A wall divides an RF matching network's kilovolt room from its motors, and carries RF return current through its edges. Positions are (y, z) in mm from the box's front face and underside.
- Stands between panels at y 2 and 202, floor at z 2 and base plate at z 122. The panels' 2 mm flanges reach 13 mm in, top and bottom; the top front one stops at y 7.5.
- Edge screws: M4 from above at y 12, 71, 133, 183; M3 from below at y 52, 152; M3 from both panels at z 13, 63.5, 114.
- Capacitor, 0.7 kg, earthed here: 20 mm nose at (168, 53), M4 on a 32 mm square.
- A shaft's 25 mm head passes through at (102, 53); the motors' cooling air comes through the same hole, round the shaft.
- M4: motor bracket at y 88, 180 and z 14.5, 91.5; standoff (59, 31); thermostat (56, 66).
- M3: switch (40.9, 35.9), (63.1, 25.6); shroud (52.1, 13), (70.1, 13).
- Cable block, 35 wide and 22 high, under the base plate at y 156.
- 400 a year.

Twelve screws enter this wall through its edges, and that sets the thickness. In 8 mm plate an M4 thread leaves 2 mm of metal on either side. The same thickness gives bracket, standoff, thermostat, switch and shroud full threads without nuts.

I laser-cut the outline from 6061-T6 plate and mill the four seating edges, because the RF current crosses there and needs flat, square contact. A conductive conversion coat keeps those joints conducting.

The outline is stepped. Its middle 174 mm stands the full 120 mm high, while the ends are 115 mm high and clear the panels' flanges by 0.5 mm. At the top front a toe reaches forward to y 8, since the wall would otherwise end 2.5 mm below the base plate at the M4 screw at y 12.

The shaft's hole is 31 mm across, 3 mm clear all round the 25 mm head. The capacitor's nose has a 21 mm hole, and its flange sits flat on the plate, which earths it. A notch 36 mm wide and 22.5 mm deep clears the cable block.

The part in OpenSCAD (millimetres):

```openscad
// Partition.

$fn = 96;

PITCH = [[3, 0.5], [4, 0.7]];
CLEAR = [[4, 4.5]];
CUT_PLAY = 0.5;
W = 204;
H = 125;
T = 2;
BASE_T = 3;
ROOF = H - BASE_T;
FLANGE = 13;
WALL_X = 201;
WALL_T = 8;
WALL_RF = WALL_X - WALL_T / 2;
WALL_Y = [12, 71, 133, 183];
WALL_Z = [13, 63.5, 114];
WALL_FLOOR_Y = [52, 152];
WALL_TOE = 8;
WALL_HOLE = 31;  // the hole passes the tune drive, and air for the drive room
DUCT_Y = 156;
DUCT_W = 35;
DUCT_H = 22;
AXIS_Z = 53;
TUNE_Y = W / 2;
LOAD_Y = 168;
CAP_HOLES = 32;
NOSE_D = 20;
HAT_Y = 134;
HAT_SCREWS = [92, 77];
SWITCH_HOLES = [[-11.1, 5.15], [11.1, -5.15]];
// from the switch's middle along to the button, and from the first hole down to it under the shut cover; it switches at 14.7 +-0.4
BUTTON_AT = 9.1;
PRESSED = 13.9;
STRIKER_L = 20;
SWITCH = [52, T + STRIKER_L + PRESSED - SWITCH_HOLES[0][1]];
STRIKER_Y = SWITCH[0] + BUTTON_AT;
SHROUD_Z = 13;
SHROUD_HOLES = 18;
THERMOSTAT = [56, 66];
COIL_R = 22;
COIL_Y = 37;
COIL_Z = 64;
LEAD = 33;
HOT_END = [COIL_Y + COIL_R, COIL_Z - LEAD];  // y, z
eps = 0.01;

function corners(a, b, at) =
    [for (j = [1, -1], i = [-1, 1]) at + [i * a / 2, j * b / 2]];

LOAD_SEATS = corners(CAP_HOLES, CAP_HOLES, [LOAD_Y, AXIS_Z]);
HAT_SEATS = corners(HAT_SCREWS[0], HAT_SCREWS[1], [HAT_Y, AXIS_Z]);
SWITCH_SEATS = [for (p = SWITCH_HOLES) SWITCH + p];
SHROUD_SEATS = [for (i = [-1, 1]) [STRIKER_Y + i * SHROUD_HOLES / 2, SHROUD_Z]];

// Stands a y, z profile up as the wall.
module on_wall() {
    translate([WALL_RF, 0, 0])
        rotate([90, 0, 90])
            children();
}

// Holes through the wall at y, z points.
module holes(points, d) {
    on_wall()
        for (p = points)
            translate([p[0], p[1], -eps])
                cylinder(d = d, h = WALL_T + 2 * eps);
}

// A threaded hole down from the origin that ends in the drill's point.
module tapped(thread, depth) {
    pitch = lookup(thread, PITCH);
    d = thread - pitch;
    drilled = depth + 2 * pitch;
    rotate_extrude()
        polygon([
            [0, eps],
            [thread / 2, eps],
            [thread / 2, -depth],
            [d / 2, -depth],
            [d / 2, -drilled],
            [0, -drilled - 0.3 * d]
        ]);
}

module wall_edge_taps() {
    for (y = WALL_Y)
        translate([WALL_X, y, ROOF])
            tapped(4, 10.5);
    for (y = WALL_FLOOR_Y)
        translate([WALL_X, y, T])
            rotate([180, 0, 0])
                tapped(3, 5);
    for (z = WALL_Z) {
        translate([WALL_X, T, z])
            rotate([90, 0, 0])
                tapped(3, 5);
        translate([WALL_X, W - T, z])
            rotate([-90, 0, 0])
                tapped(3, 5);
    }
}

module wall_face_taps() {
    holes(concat(HAT_SEATS, [HOT_END, THERMOSTAT]), 4);
    holes(concat(SWITCH_SEATS, SHROUD_SEATS), 3);
}

module partition_plate() {
    on_wall()
        linear_extrude(WALL_T)
            difference() {
                union() {
                    translate([W / 2, (ROOF + T) / 2]) {
                        offset(r = 1.5 * T)
                            square([W - 5 * T, ROOF - 6 * T - 2 * CUT_PLAY], center = true);
                        square([W - 2 * (FLANGE + T), ROOF - T], center = true);
                    }
                    translate([WALL_TOE, ROOF - FLANGE])
                        square(FLANGE);
                }
                translate([DUCT_Y, ROOF])
                    square([DUCT_W + 2 * CUT_PLAY, 2 * (DUCT_H + CUT_PLAY)], center = true);
                translate([TUNE_Y, AXIS_Z])
                    circle(d = WALL_HOLE);
                translate([LOAD_Y, AXIS_Z])
                    circle(r = NOSE_D / 2 + CUT_PLAY);
            }
}

difference() {
    partition_plate();
    holes(LOAD_SEATS, lookup(4, CLEAR));
    wall_edge_taps();
    wall_face_taps();
}
```
